Please design the piece that leads cooling air along the motor in our wet tile saw and keeps off splashes coming up through the floor. Datum: the level shaft axis and the motor's fan end. The motor is 96 mm across. Its fan, 77 mm across, reaches 21 mm past that end, and the inlet grille's inner face is 26.5 mm past it, with slots from 37 mm below the axis to 22 mm above. A plastic deck closes the top 42 mm above the axis, with a hump over the motor that is 50.5 mm above the axis inside and reaches 30 mm to each side; it has two bosses for 3.5 mm screws, 18 mm back from the fan end and 63 mm to each side. The box with the motor's leads starts 67 mm back. Outlet slots are in the floor, 102 mm below the axis, from 16 mm past the fan end to 52 mm back and up to 45 mm to each side. Two walls, 57 mm to each side, rise from the floor to 25 mm below the axis. Mains wiring is close by. 20,000 a year.

The deck already closes the top, so this is a trough hung under it: closed at the grille, open toward the leads. Air enters at the fan, runs along the motor, leaves at the open end and turns down to the floor slots. The trough's floor stops splashes from below.

About 6 mm is left beside and below the motor for the air. The trough ends 63 mm back from the fan end, 4 mm short of the lead box. The end wall stands about 1 mm from the grille and has a 74 mm inlet on the shaft axis, closed off 24 mm above it, just over the slots.

Flame-retardant polypropylene suits the wiring nearby. With 2 mm walls and 1 degree of draft it's injection moulded in one pull, with a slide for the inlet. Two ears, 2.5 mm thick, take the screws.

The model, in OpenSCAD:

```openscad
/*
Motor cover. Leads the fan's air from the grille along the motor's ribs, and keeps off what splashes up through the floor.

z is up. The shaft axis runs along x at y = 41, z = 115; the motor's fan end is at x = -132.8 and faces -x.
*/

$fn = 96;
eps = 0.01;

DRAFT = 1;
LEAN = tan(DRAFT);
WALL = 3;
BASE = 10;
DECK = 160;
BAY_Y = 222.5;
GRILLE_Z = [78, 137];
ARBOR_Y = 41;
ARBOR_Z = 115;
// the cover round fan and motor
COVER_X = [-159, -70];
COVER_W = 56.5;
COVER_WALL = 2;
INLET_D = 74;
COVER_SCREWS = [for (y = [-63, 63]) [-115, ARBOR_Y + y]];
COVER_EAR = 2.5;

top = DECK - WALL;

// The motor cover's outside (inset = 0) or its room, as far as end; both ends lean by the draft.
// over carries it on above the top, to cut through the rim.
module trough(inset, end, over = 0) {
    z = ARBOR_Z - COVER_W + inset;
    w = COVER_W - inset;
    foot = w - (top - z) * LEAN;
    r = w - 6;
    start = COVER_X[0] + inset;
    lean = (top - BASE) * LEAN;
    rim = w + w * LEAN; // half the width at w above the top, clear of the rounding

    intersection() {
        translate([COVER_X[0] - eps, ARBOR_Y, 0])
            rotate([90, 0, 90])
                linear_extrude(10 - COVER_X[0])
                    offset(r = r, $fn = 360)
                        offset(delta = -r)
                            polygon([[-rim, top + w], [-foot, z], [foot, z], [rim, top + w]]);
        rotate([90, 0, 0])
            linear_extrude(2 * BAY_Y, center = true)
                polygon([
                    [start - over * LEAN, top + over],
                    [start + lean, BASE],
                    [end + lean, BASE],
                    [end - over * LEAN, top + over]
                ]);
    }
}

// the ears, in one strip across the cover; they narrow downwards
module ears() {
    r = 3;
    length = COVER_SCREWS[1][1] - COVER_SCREWS[0][1] + 12;
    width = 16;
    translate([COVER_SCREWS[0][0], ARBOR_Y, top - COVER_EAR])
        hull()
            for (x = [-1, 1], y = [-1, 1])
                translate([x * (width / 2 - r), y * (length / 2 - r), 0])
                    cylinder(h = COVER_EAR, r1 = r - COVER_EAR * LEAN, r2 = r);
}

// the inlet, a circle cut flat above the grille
module inlet() {
    flat = GRILLE_Z[1] + 2 - ARBOR_Z;
    translate([COVER_X[0] - 1, ARBOR_Y, ARBOR_Z])
        rotate([90, 0, 90])
            linear_extrude(6)
                intersection() {
                    circle(d = INLET_D, $fn = 240);
                    translate([-INLET_D / 2, flat - INLET_D])
                        square(INLET_D);
                }
}

module screws() {
    for (p = COVER_SCREWS)
        translate([p[0], p[1], top - COVER_EAR - eps])
            cylinder(h = COVER_EAR + 2 * eps, d = 3.9);
}

difference() {
    union() {
        trough(0, COVER_X[1]);
        ears();
    }
    trough(COVER_WALL, 0, over = eps);
    inlet();
    screws();
}
```
